Behind a welding robot's elbow is the opening through which the roll motor goes in, and it needs a lid that keeps out spatter and dust and survives knocks from lifting slings. Taking the centre of the opening's wide end as datum, with x up the face, the opening is a round of 71 mm radius joined by straight sides to one of 48 mm radius at x = -70; round it runs a flat land, 14 mm wide at the narrow end and up to 22 at the top, with M5 threads 10 mm deep at (62, ±47), (-17, ±76) and (-106, ±41), and a 1 mm gasket that settles to 0.85. Nothing inside reaches past the land, the lid comes off for service with the arm standing, and we build 300 robots a year.

A flat plate would close the hole, but a dome of the same wall is much stiffer against a knock and sheds slings. At 300 a year that means a sand casting in A356, tumbled and painted.

The outline runs 14 mm outside the opening, with radii of 85 and 62 mm, and so stays on the land. The crown rises 28 mm. The wall is 4 mm, and the lowest part of the sides leans in by 0.7 mm over 8, so the sides draw from the sand.

Only the rim needs to be true. It is cast with 3 mm of stock and faced flat for the gasket.

At each thread a Ø19 boss thickens the wall inside. A notch, 10 mm wide and open to the edge, is milled into it from outside and leaves an ear 7 mm thick. The screw head sits there on a flat seat, and a straight key reaches it.

The bosses stand up to 23 mm tall in the mould, and with straight sides they would tear the sand. So they have 2° of draft, from Ø19 at the cast rim to about Ø20.5 where the tallest meet the roof.

CAD program (CadQuery, mm):

```python
"""Rear cap."""

import math
import cadquery as cq

STOCK = 3  # on the machined faces of castings
DRAFT = 2
CLEAR = 5.5
SINK = 10  # counterbores

CAP_OUTLINE = [(0, 0, 85), (-70, 0, 62)]
CAP_LEVELS = [(0, 0, 0), (8, 0.7, 2), (16, 4, 8), (22, 12, 16), (26, 24, 22), (28, 42, 25)]
CAP_SCREWS = [(x, way * y) for x, y in ((62, 47), (-17, 76), (-106, 41)) for way in (1, -1)]
CAP_BOSS = 19
COVER_WALL, COVER_EAR = 4, 7


def polar(r, angle, centre=(0, 0)):
    return centre[0] + r * math.cos(math.radians(angle)), centre[1] + r * math.sin(math.radians(angle))


def hull(circles, z=0, inset=0):
    """The outline round two circles (x, y, r) on the X axis, the first one to the right."""
    (x, _, r), (u, _, s) = circles
    a = 180 - math.degrees(math.acos((r - s) / (x - u)))
    r, s = r - inset, s - inset
    return (
        cq.Workplane("XY", origin=(0, 0, z))
        .moveTo(*polar(r, -a, (x, 0)))
        .threePointArc((x + r, 0), polar(r, a, (x, 0)))
        .lineTo(*polar(s, a, (u, 0)))
        .threePointArc((u - s, 0), polar(s, -a, (u, 0)))
        .close()
        .val()
    )


def dome(circles, levels):
    """A crowned cover through the outlines at levels (height, inset, how far the first circle falls back)."""
    (x, y, r), second = circles
    sections = [hull([(x - fall, y, r), second], z, inset) for z, inset, fall in levels]
    return cq.Workplane(obj=cq.Solid.makeLoft(sections))


def cover_room(outline, levels, screws, boss):
    height = levels[-1][0]
    room = dome(
        outline,
        [
            (z * (height - COVER_WALL) / height, inset + COVER_WALL - (k == len(levels) - 1) * 2, fall)
            for k, (z, inset, fall) in enumerate(levels)
        ],
    )
    # they widen toward the roof, and so draw from the sand
    length = height + STOCK
    plug = cq.Solid.makeCone(boss / 2, boss / 2 + length * math.tan(math.radians(DRAFT)), length)
    bosses = (
        cq.Workplane("XY", origin=(0, 0, -STOCK))
        .pushPoints(screws)
        .eachpoint(lambda loc: plug.moved(loc))
    )
    return room.cut(bosses)


cap = dome(CAP_OUTLINE, CAP_LEVELS).cut(cover_room(CAP_OUTLINE, CAP_LEVELS, CAP_SCREWS, CAP_BOSS))

# Each screw's seat is a notch that opens to the edge.
for x, y in CAP_SCREWS:
    centre = CAP_OUTLINE[0][0] if x > CAP_OUTLINE[1][0] else CAP_OUTLINE[1][0]
    out = math.degrees(math.atan2(y, x - centre))
    notch = (
        cq.Workplane("XY", origin=(*polar(6, out, (x, y)), COVER_EAR))
        .slot2D(SINK + 12, SINK, out)
        .extrude(20)
    )
    cap = cap.cut(notch)

screws = (
    cq.Workplane("XY", origin=(0, 0, COVER_EAR))
    .pushPoints(CAP_SCREWS)
    .circle(CLEAR / 2)
    .extrude(-COVER_EAR - 0.5)
)

result = cap.cut(screws)
```
